Please draw the pinion for a small brushed motor in a hobby servo. The motor gives 1.53 mN m at stall and runs at up to 23,000 rpm in both directions.

Its 1 mm shaft stands 3.1 mm out of the front face, the datum. A 4 mm boss round the shaft is 0.7 mm high. From 1.1 to 2.5 mm the shaft has a straight knurl, 1.1 mm over its ribs. The pinion must hold on this alone.

It drives an acetal wheel 5.55 mm away: 30 teeth, module 0.3, 25°, shift −0.4, 9.4 mm across, from 1.0 to 1.8 mm. Another wheel, 9.6 mm across and on the same axis as that one, has its underside at 3.5 mm. Grease is present. We use 200,000 a year.

The centre distance leaves 7 teeth. With so few, undercutting is the danger: at 25° it starts below a shift of 1 − 7 × sin²25° / 2 = 0.375. I use 0.4, which also suits the wheel's −0.4.

The roots lie 0.8 mm from the axis, so only 0.3 mm of metal remains round the 1 mm bore, less where the knurl bites in. Free-cutting brass can be turned, drilled and hobbed cleanly at that size, and it takes the knurl's press fit.

The wheel needs only 0.8 mm of face. I make the pinion 2.2 mm long so that it covers the whole knurl. It runs from 0.9 to 3.1 mm, flush with the shaft's end, 0.2 mm clear of the boss and 0.4 mm below the wheel above.

The teeth run straight through for the hob. The upper tips have a 0.1 mm chamfer.

CAD program (FreeCAD, mm):

```python
"""Motor pinion. Its lower end is at z = 0, which lies 0.9 mm above the motor's front face."""

import math
import FreeCAD as App
import Part
from FreeCAD import Vector


class Stage:
    def __init__(self, module, pinion, wheel, shift, pinion_d, wheel_d, face):
        self.module = module
        self.pinion = pinion
        self.wheel = wheel
        self.shift = shift
        self.pinion_d = pinion_d
        self.wheel_d = wheel_d
        self.face = face


STAGES = [  # the servo's four gear stages; this pinion belongs to the first
    Stage(0.3, 7, 30, 0.4, 2.85, 9.4, 0.8),
    Stage(0.25, 10, 38, 0.5, 3.2, 9.9, 1.1),
    Stage(0.25, 11, 37, 0.35, 3.42, 9.6, 2),
    Stage(0.4, 7, 23, 0.3, 3.76, 9.76, 4.4),
]
PRESSURE_ANGLE = 25  # for broad roots
ROOT_CLEARANCE, THINNING = 0.15, 0.05  # modules
PINION_ROUND = 0.35
PINION_L, PINION_CHAMFER = 2.2, 0.1
MOTOR_SHAFT_D = 1


def centres(stage):
    return stage.module * (stage.pinion + stage.wheel) / 2


def polar(radius, angle):
    return Vector(radius * math.cos(angle), radius * math.sin(angle), 0)


def spline(points):
    curve = Part.BSplineCurve()
    curve.interpolate(points)
    return curve.toShape()


def involute_teeth(module, count, shift, tip, mate_reach, rounding, turn, z):
    """A spur gear's section with rounded roots; the first tooth points along x, turned on by that part of a pitch."""
    pressure = math.radians(PRESSURE_ANGLE)
    base = module * count / 2 * math.cos(pressure)
    root = mate_reach - module * ROOT_CLEARANCE
    foot, step = root + module * rounding, 2 * math.pi / count

    def half_tooth(radius):
        roll = math.acos(min(base / radius, 1))
        return (math.pi / 2 + 2 * shift * math.tan(pressure) - THINNING) / count + math.tan(pressure) - pressure - math.tan(roll) + roll

    radii = [foot + (tip - foot) * k / 6 for k in range(7)]
    edges = []
    for tooth in range(count):
        middle = (tooth + turn) * step
        rising = [polar(r, middle - half_tooth(r)) for r in radii]
        falling = [polar(r, middle + half_tooth(r)) for r in reversed(radii)]
        edges += [
            spline(rising),
            Part.Arc(rising[-1], polar(tip, middle), falling[0]).toShape(),
            spline(falling),
            Part.Arc(falling[-1], polar(root, middle + step / 2), polar(foot, middle + step - half_tooth(foot))).toShape(),
        ]
    return Part.Face(Part.Wire(edges)).translated(Vector(0, 0, z))


def pinion_teeth(stage, turn, z=0):
    return involute_teeth(stage.module, stage.pinion, stage.shift, stage.pinion_d / 2, centres(stage) - stage.wheel_d / 2, PINION_ROUND, turn, z)


tip = STAGES[0].pinion_d / 2
pinion = pinion_teeth(STAGES[0], 0).extrude(Vector(0, 0, PINION_L))

# 45 degree cone that chamfers the upper tooth tips; its seam is turned into a tooth gap
top_radius = tip - PINION_CHAMFER
blank = Part.makeCone(top_radius + PINION_L, top_radius, PINION_L)
blank.rotate(Vector(0, 0, 0), Vector(0, 0, 1), 180)
pinion = pinion.common(blank)

pinion = pinion.cut(Part.makeCylinder(MOTOR_SHAFT_D / 2, PINION_L))

result = pinion
Part.show(result)
```
